Design the housing that holds one linear ball bush on the column of a drop tester. Two are used, 155 mm apart on one vertical shaft, so two are needed yearly. The datum is the middle of the bush on the shaft's axis.

- The column's flat face is 30 mm behind the axis.
- It has M5 threads at x ±36, z ±25 mm, and 4 mm dowels standing 5 mm proud at (−20, −28) and (20, 28) mm.
- The self-aligning bush is 40 mm in diameter and 58 mm long. Bore circlips, 1.75 mm thick, keep it in place.
- A 25 × 40 × 4 mm wiper seal is needed at each end.
- A blow loads the bush with up to 1.06 kN, fore and aft.
- Nothing may reach more than 38 mm above the datum.
- The bush must be oiled without dismantling, and a replaced housing must return to line.

Bush, circlips and seals share one 40 mm bore through a body 72 mm long. This gives room for both seals and stays 2 mm inside the upper limit. The 42.5 × 1.85 mm grooves start 29.05 mm from the middle, and each circlip can move 0.1 mm outwards in its groove, leaving the bush up to 0.15 mm at each end.

For two pieces, milling from aluminium block needs no pattern. The mounting face and dowel holes come first. Bore and grooves follow in one set-up, so they are concentric. The 4.03 mm dowel holes slide over the column's pins and restore alignment after service.

The front is a 25 mm radius crown with 5 mm of wall over the bush and 3.75 mm over the grooves. The body is 60 mm wide, and 6 mm flanges carry the screws. A 1.06 kN pull gives about 265 N on each of the four.

A plugged M3 hole in the side leads through a 1.5 mm passage to the upper circlip groove. The circlip must be fitted with its gap at this passage, so that oil can reach bush and shaft. The housing is anodised black.

The part in FreeCAD (millimetres):

```python
"""Bearing housing."""

import math
import FreeCAD as App
import Part
from FreeCAD import Vector

PITCH = {3: 0.5, 4: 0.7, 5: 0.8, 6: 1, 8: 1.25, 10: 1.5, 12: 1.75}
TAP_DRILL = {3: 2.5, 4: 3.3, 5: 4.2, 6: 5, 8: 6.8, 10: 8.5, 12: 10.2}
CLEAR = {3: 3.4, 4: 4.5, 5: 5.5, 6: 6.6, 8: 9, 12: 13.5}
LOCATOR_HOLE = 4.03
LOCATOR_DEPTH = 7
DRILL_POINT = 118
LEAD_IN = 0.5
FACE_Y = 30  # from the shaft's axis to the column's face
BLOCK_W, BLOCK_L, BLOCK_FLANGE, BLOCK_BODY = 84, 72, 6, 60
BLOCK_SHOULDER, BLOCK_CROWN, BLOCK_BLEND = 20, 25, 8
BLOCK_SCREWS = [(x, z) for x in (-36, 36) for z in (-25, 25)]
BLOCK_LOCATORS = [(-20, -28), (20, 28)]
BUSH_D = 40
CLIP_GROOVE = 42.5
CLIP_SLOT = 1.85
CLIP_Z = 29.05
OIL_Z, OIL_D, OIL_THREAD = CLIP_Z + CLIP_SLOT / 2, 1.5, 5
FRONT = Vector(0, 1, 0)
BACK = Vector(0, -1, 0)
RIGHT = Vector(-1, 0, 0)


def drill_point(d):
    return d / 2 / math.tan(math.radians(DRILL_POINT / 2))


def pilot_depth(d, depth):
    """A blind tapped hole is drilled three pitches deeper than its thread."""
    return depth + 3 * PITCH[d]


def blind(d, depth, mouth, inward):
    """A blind hole from the face down, which ends in the drill's point."""
    hole = Part.makeCylinder(d / 2, depth, mouth, inward)
    point = Part.makeCone(d / 2, 0, drill_point(d), mouth + inward * depth, inward)
    return hole.fuse(point)


def blind_tapped(d, depth, mouth, inward):
    """A blind tapped hole from the face down: the thread, the pilot below it and the drill's point."""
    thread = Part.makeCylinder(d / 2, depth, mouth, inward)
    return thread.fuse(blind(TAP_DRILL[d], pilot_depth(d, depth), mouth, inward))


def block_section(z):
    """The flange, the body and the crown round the bush, blended into the shoulders."""
    blend_y = -BLOCK_SHOULDER - BLOCK_BLEND
    reach = BLOCK_CROWN + BLOCK_BLEND
    blend_x = math.sqrt(reach**2 - blend_y**2)
    crown_x, crown_y = blend_x * BLOCK_CROWN / reach, blend_y * BLOCK_CROWN / reach
    middle = (math.pi / 2 + math.atan2(-blend_y, -blend_x)) / 2
    mid_x = blend_x + BLOCK_BLEND * math.cos(middle)
    mid_y = blend_y + BLOCK_BLEND * math.sin(middle)
    outline = Part.makePolygon([Vector(x, y, z) for x, y in [
        (-blend_x, -BLOCK_SHOULDER),
        (-BLOCK_BODY / 2, -BLOCK_SHOULDER),
        (-BLOCK_BODY / 2, FACE_Y - BLOCK_FLANGE),
        (-BLOCK_W / 2, FACE_Y - BLOCK_FLANGE),
        (-BLOCK_W / 2, FACE_Y),
        (BLOCK_W / 2, FACE_Y),
        (BLOCK_W / 2, FACE_Y - BLOCK_FLANGE),
        (BLOCK_BODY / 2, FACE_Y - BLOCK_FLANGE),
        (BLOCK_BODY / 2, -BLOCK_SHOULDER),
        (blend_x, -BLOCK_SHOULDER),
    ]])
    arcs = [
        Part.Arc(Vector(blend_x, -BLOCK_SHOULDER, z), Vector(mid_x, mid_y, z), Vector(crown_x, crown_y, z)),
        Part.Arc(Vector(crown_x, crown_y, z), Vector(0, -BLOCK_CROWN, z), Vector(-crown_x, crown_y, z)),
        Part.Arc(Vector(-crown_x, crown_y, z), Vector(-mid_x, mid_y, z), Vector(-blend_x, -BLOCK_SHOULDER, z)),
    ]
    return Part.Face(Part.Wire(outline.Edges + [arc.toShape() for arc in arcs]))


housing = block_section(-BLOCK_L / 2).extrude(Vector(0, 0, BLOCK_L))

# the bush's bore, with a lead-in at both ends
bush_r = BUSH_D / 2
housing = housing.cut(Part.makeCylinder(bush_r, BLOCK_L, Vector(0, 0, -BLOCK_L / 2)))
housing = housing.cut(Part.makeCone(bush_r + LEAD_IN, bush_r, LEAD_IN, Vector(0, 0, -BLOCK_L / 2)))
housing = housing.cut(Part.makeCone(bush_r, bush_r + LEAD_IN, LEAD_IN, Vector(0, 0, BLOCK_L / 2 - LEAD_IN)))

for z in (-CLIP_Z - CLIP_SLOT, CLIP_Z):
    housing = housing.cut(Part.makeCylinder(CLIP_GROOVE / 2, CLIP_SLOT, Vector(0, 0, z)))

for x, z in BLOCK_SCREWS:
    housing = housing.cut(Part.makeCylinder(CLEAR[5] / 2, BLOCK_FLANGE, Vector(x, FACE_Y - BLOCK_FLANGE, z), FRONT))

for x, z in BLOCK_LOCATORS:
    housing = housing.cut(blind(LOCATOR_HOLE, LOCATOR_DEPTH, Vector(x, FACE_Y, z), BACK))

# oil runs through the upper circlip's gap onto bush and shaft
oil_mouth = Vector(BLOCK_BODY / 2, 0, OIL_Z)
housing = housing.cut(blind_tapped(3, OIL_THREAD, oil_mouth, RIGHT))
housing = housing.cut(Part.makeCylinder(OIL_D / 2, BLOCK_BODY / 2, oil_mouth, RIGHT))

result = housing.removeSplitter()
Part.show(result)
```
